On a robot's forearm a spring in a tube draws slack hose back. Your part closes that tube, one at each end and both alike, so 2,000 a year.

Zero is the top of the mounting plate, in its middle. The plate is aluminium, 10 mm thick and 109 mm wide, and the part stands against its end face, which can be tapped. The tube's axis lies 54 mm above zero; the tube is 90 mm outside and 84 inside, and must be held centred. The spring, 76 mm outside and 67 inside, presses on one of the two parts.

The hose runs through the middle in a snap-in plastic guide, which needs a 65 mm hole in a web 14 mm thick. A hood of 2 mm sheet bends over both parts and is screwed to their flanks. The loads are light: the spring, and tugs of the hose.

Everything here can be cut from one flat piece, so I use 20 mm aluminium plate, laser-cut and then machined on one face and its edges. The outline is 110 mm wide and 117 high, with two 30 mm corners on top that the hood can bend round.

A recess 90.4 mm wide and 6 deep centres the tube. It leaves the 14 mm web that the hose guide snaps into, and the ring of web between the 65 mm hole and the tube is the spring's seat.

The part reaches 13 mm below the plate's top. Two M5 screws, 40 mm apart, go through it there into the middle of the plate's end. Each flank has two M5 threads for the hood, 7 mm from the outer face. They run in the web's full thickness and miss the recess. 5052 is strong enough for these loads, and black powder coating protects it, with the fits masked.

CAD program (CadQuery, mm):

```python
"""End block, lying on its outer face: y points up from the mounting plate's top, and z runs from the outer face toward the tube."""

import cadquery as cq

PITCH = {3: 0.5, 4: 0.7, 5: 0.8, 6: 1, 8: 1.25, 10: 1.5, 12: 1.75, 16: 2}
CLEARANCE = {3: 3.4, 4: 4.5, 5: 5.5, 6: 6.6, 8: 9, 10: 11, 12: 13.5, 16: 17.5, 24: 26}


def tapped(face, spots, d, depth):
    """Blind threads are drilled three pitches deeper."""
    thread = face.pushPoints(spots).circle(d / 2).extrude(-depth)
    drilled = face.pushPoints(spots).circle((d - PITCH[d]) / 2).extrude(-(depth + 3 * PITCH[d]))
    return thread.union(drilled)


RETRACTOR_HALF = 55
RETRACTOR_PLATE = 10
BLOCK = 20
BLOCK_LOW = -13
BLOCK_HEIGHT = 104
BLOCK_R = 30
HOSE_HEIGHT = 54
GUIDE_D = 90
GUIDE_INSET = 6
HOSE_WAY = 65


def make_end_block():
    block = (
        cq.Workplane("XY", origin=(0, BLOCK_LOW, 0))
        .box(2 * RETRACTOR_HALF, BLOCK_HEIGHT - BLOCK_LOW, BLOCK, centered=(True, False, False))
        .edges("|Z and >Y")
        .fillet(BLOCK_R)
        .faces(">Z")
        .workplane(origin=(0, 0, BLOCK))
        .pushPoints([(0, HOSE_HEIGHT)])
        .cboreHole(HOSE_WAY, GUIDE_D + 0.4, GUIDE_INSET)
        .pushPoints([(x, -RETRACTOR_PLATE / 2) for x in (-20, 20)])
        .hole(CLEARANCE[5])
    )
    hood_threads = tapped(cq.Workplane("YZ", origin=(RETRACTOR_HALF, 0, 7)), [(28, 0), (60, 0)], 5, 10)
    return block.cut(hood_threads).cut(hood_threads.mirror("YZ"))


result = make_end_block()
```
